- Soft pad between a steel piston and the tip of a steel stop screw. The two metals must never touch.
- Screw tip: a hole 3 mm wide and 2.5 mm deep, with a 0.3 mm chamfer at its mouth, widened to 3.6 mm over its last 0.9 mm. The pad must stay on without glue.
- It goes in through a threaded hole with 6.9 mm clear, already on the screw. Once there it has 8.4 mm to swell into.
- Holding load: 281 N.
- Impact: 0.016 J with that thrust still pushing, estimated at 850 N.
- A 20 N change in thrust may move the piston 0.02 mm at most.
- Greasy, oily air.
- 3,000 a year.

The pad has to be soft enough to take a blow and stiff enough to hold a position. I choose polyurethane of 95 Shore A, which also stands oil, and mould it.

A diameter of 6.4 mm passes the thread with 0.25 mm all round and gives 32 mm², so holding is 8.7 MPa and the blow about 26 MPa. Thickness is the compromise: a thicker pad stops more gently but lets the end position wander. At 0.8 mm I estimate 0.05 to 0.10 mm of give under 281 N, so 20 N moves it 0.007 mm at most. The blow should press it in by up to 0.23 mm, which leaves over half a millimetre between the metals. Both figures are to be tested.

A 3 mm stem ends in a 3.6 mm barb with a tapered nose. It squeezes by a sixth to enter the hole, then opens in the groove. The same softness lets the barb strip from the mould.

The model, in FreeCAD:

```python
"""Bumper. A pad of polyurethane, 95 Shore A, on a barbed stem. It covers the stop screw's tip, at z = 0, so the piston never meets the screw.

The holding load of 281 N should press it in by 0.05 mm if dry and 0.10 if greased; 20 N more or less then moves the piston 0.007 mm at most.
The impact's 0.016 J and the thrust's work over the same travel, 0.08 J at most together, should press it in by 0.13 to 0.23 mm."""

import FreeCAD as App
import Part
from FreeCAD import Vector

LEAD = 0.3  # cone at the stem's root, which fills the chamfer at the hole's mouth
BUMPER_D, BUMPER_T = 6.4, 0.8  # the pad on the screw's tip; it passes through the threaded hole
BUMPER_SEAT_D, BUMPER_SEAT_DEPTH = 3, 2.5  # for its stem
BARB_D, BARB_L, BARB_TIP_D, BARB_LAND = 3.6, 0.9, 2.8, 0.3  # the stem's foot, and its groove in the seat

stem_r, foot_z = BUMPER_SEAT_D / 2, -BUMPER_SEAT_DEPTH
points = [(0, foot_z), (BARB_TIP_D / 2, foot_z), (BARB_D / 2, foot_z + BARB_L - BARB_LAND), (BARB_D / 2, foot_z + BARB_L), (stem_r, foot_z + BARB_L),
          (stem_r, -LEAD), (stem_r + LEAD, 0), (BUMPER_D / 2, 0), (BUMPER_D / 2, BUMPER_T), (0, BUMPER_T)]
profile = Part.Face(Part.makePolygon([Vector(x, 0, z) for x, z in points + points[:1]]))
bumper = profile.revolve(Vector(0, 0, 0), Vector(0, 0, 1), 360)

result = bumper
Part.show(result)
```
